A surgical lamp swings round a ceiling spindle on a level arm, and this part is the span between the arm's two steel ends: a hub 75 mm across and 83 mm high, and a vertical post 42 mm across, with axes 760 mm apart. Heights are from the hub's top. The post runs from 10 mm down to well below the hub, and another arm turns just under the hub, so the span must stay within the hub's height. A lamp cable leaves the hub through an 8 mm hole 53.5 mm down and enters the post through another 31 mm down; it has to be led across out of sight. The lamp bends the span with 190 N m at the hub and twists it with 70 N m, and four times that must not make it yield. Output is 500 a year.

Bending and twist together, with a cable to hide, call for a closed hollow section. I take S235 box tube, 60 × 30 × 2 mm, standing on edge. At four times load the bending stress at the hub is 760 N m / 5,000 mm³ = about 150 MPa, and the twist adds a shear of about 43 MPa, so 235 MPa is not reached.

The tube lies between 19 and 79 mm below the hub's top, so both cable holes open into it. Its ends are coped on the mill to 75 and 42 mm, half from each side, so that they close on the round hub and post for welding.

A cable can't be steered blind from the hub's hole down the tube. An 18 mm hole in the side, 104 mm from the hub's axis, lets a fitter catch it. Two M3 threads, 24 mm to each side, hold a cover over the hole.

CAD program (FreeCAD, mm):

```python
"""Upper beam. x runs from the hub's axis; z = 0 is the beam's mid-height, 49 mm below the hub's top."""

import FreeCAD as App
import Part
from FreeCAD import Vector

HUB_D = 75
REACH = (760, 705)
BEAM_W = 30
BEAM_H = 60
BEAM_R = 4
HATCH_X = 104
HATCH_SCREWS = (-24, 24)
BEAM_WALL, HATCH_HOLE = 2, 18
SLEEVE_D = 42


def rounded_bar(length, w, h, r, x0, z):
    bar = Part.makeBox(length, w, h, Vector(x0, -w / 2, z - h / 2))
    along = [e for e in bar.Edges if abs(e.tangentAt(e.FirstParameter).x) > 0.99]
    return bar.makeFillet(r, along)


def box_tube(w, h, t, r, x0, x1, z=0):
    length = x1 - x0
    outer = rounded_bar(length, w, h, r, x0, z)
    inner = rounded_bar(length, w - 2 * t, h - 2 * t, r - t, x0, z)
    return outer.cut(inner)


reach = REACH[0]

# The hub's seam is turned away from the beam, so the beam's end stays one face.
hub = Part.makeCylinder(HUB_D / 2, BEAM_H, Vector(0, 0, -BEAM_H / 2))
hub = hub.rotated(Vector(0, 0, 0), Vector(0, 0, 1), 180)
sleeve = Part.makeCylinder(SLEEVE_D / 2, BEAM_H, Vector(reach, 0, -BEAM_H / 2))

# A thread stands at its major diameter.
hatch = Vector(HATCH_X, -BEAM_W / 2, 0)
hatch_hole = Part.makeCylinder(HATCH_HOLE / 2, BEAM_WALL + 1, hatch, Vector(0, 1, 0))
hatch_screws = [
    Part.makeCylinder(3 / 2, BEAM_WALL + 1, hatch + Vector(x, 0, 0), Vector(0, 1, 0))
    for x in HATCH_SCREWS
]

result = box_tube(BEAM_W, BEAM_H, BEAM_WALL, BEAM_R, 0, reach)
for tool in [hub, sleeve, hatch_hole] + hatch_screws:
    result = result.cut(tool)

Part.show(result)
```
